- **Job:** the sealing half of a face joint in a gas and vacuum adapter. It is pressed against a rubber ring by a captive nut and welded to a body behind.
- **Datum:** the sealing face.
- **Ring:** AS568-010, 6.07 × 1.78 mm, held in a flat-ended male body that closes metal to metal.
- **Nut:** 12.9 mm bore around this part. Its shoulder pulls forward at 4.8 mm behind the face, with an 8.0 mm hole whose front edge has a 0.4 mm chamfer. It must turn and slide freely.
- **Body:** butts at 14.8 mm; 7.7 mm outside, 4.6 mm bore, with a centring spigot 6.16 mm across and 0.5 long. A flush, full-penetration laser weld joins the two and softens a band of 3 mm at most.
- **Loads:** 700 bar inside, wall stress at most 2/3 of yield; 5.1 kN from the nut.
- **Environment:** nitrogen, argon, helium, vacuum; −23 to 204 °C.
- **Quantity:** 5,000 a year.

The face has to seal a rubber ring against vacuum, so it is flat, without a bead, and lapped after turning. Between edge breaks it runs from 5.0 to 12.1 mm diameter, beyond the ring's 6.07 to 9.63 on both sides.

The head is 12.5 mm, 0.2 clear of the nut's bore all round, and 4.8 long to meet the shoulder. The neck follows the body's 7.7 mm, which leaves 0.15 mm a side in the nut's hole. A 0.4 mm fillet under the head eases the corner and sits within the nut's chamfer.

At 700 bar the neck's bore sees √3 × 70 × 7.7²/(7.7² − 4.6²) = 189 MPa. Annealed 316 would allow 137, so the bar is strain hardened to 515 MPa, which allows 343; the weld stays softer. In its band the bore's 189 is over the annealed 137, so the limit is missed there by 52 MPa. A thicker neck would not cure that at 204 °C, where annealed yield falls to about 148 and allows 99, a miss of 90: even an endless wall sees √3 × 70 = 121.

The wall as a whole still holds. An annealed neck at 204 °C yields right through at 2/√3 × 148 × ln(7.7/4.6) = 88 MPa, or 880 bar. The hardened wall on each side of so short a band raises that to about 1,320 bar, 1.9 times the working pressure, so the weld must not soften more than 3 mm. The stress limit stays missed until this part and the body are both made of an alloy that, annealed, yields at 1.5 × 189 = 284 MPa or more at 204 °C; alloy 625 does, at about 350.

The tail has a 6.2 mm recess, 0.5 deep, for the spigot. Neck, recess and passage are cut in one chucking, so the bores line up at the weld.

The part in OpenSCAD (millimetres):

```openscad
// Gland.

$fn = 96;

BORE = 4.6;  // flow passage
EDGE = 0.2;  // edge breaks
FINE_EDGE = 0.1;
HEAD = 12.5;
NECK = 7.7;
HEAD_LENGTH = 4.8;
HEAD_FILLET = 0.4;
GLAND_LENGTH = 14.8;  // sealing face to the flush weld
SPIGOT = 6.2;
SPIGOT_LENGTH = 0.5;

module gland() {
    rotate_extrude()
        polygon(concat(
            // head
            [
                [BORE / 2 + EDGE, 0],
                [HEAD / 2 - EDGE, 0],
                [HEAD / 2, EDGE],
                [HEAD / 2, HEAD_LENGTH - EDGE],
                [HEAD / 2 - EDGE, HEAD_LENGTH]
            ],
            // fillet between head and neck
            [
                for (a = [270 : -7.5 : 180])
                    [NECK / 2 + HEAD_FILLET * (1 + cos(a)),
                     HEAD_LENGTH + HEAD_FILLET * (1 + sin(a))]
            ],
            // neck, spigot seat and bore
            [
                [NECK / 2, GLAND_LENGTH],
                [SPIGOT / 2 + FINE_EDGE, GLAND_LENGTH],
                [SPIGOT / 2, GLAND_LENGTH - FINE_EDGE],
                [SPIGOT / 2, GLAND_LENGTH - SPIGOT_LENGTH],
                [BORE / 2, GLAND_LENGTH - SPIGOT_LENGTH],
                [BORE / 2, EDGE]
            ]
        ));
}

gland();
```
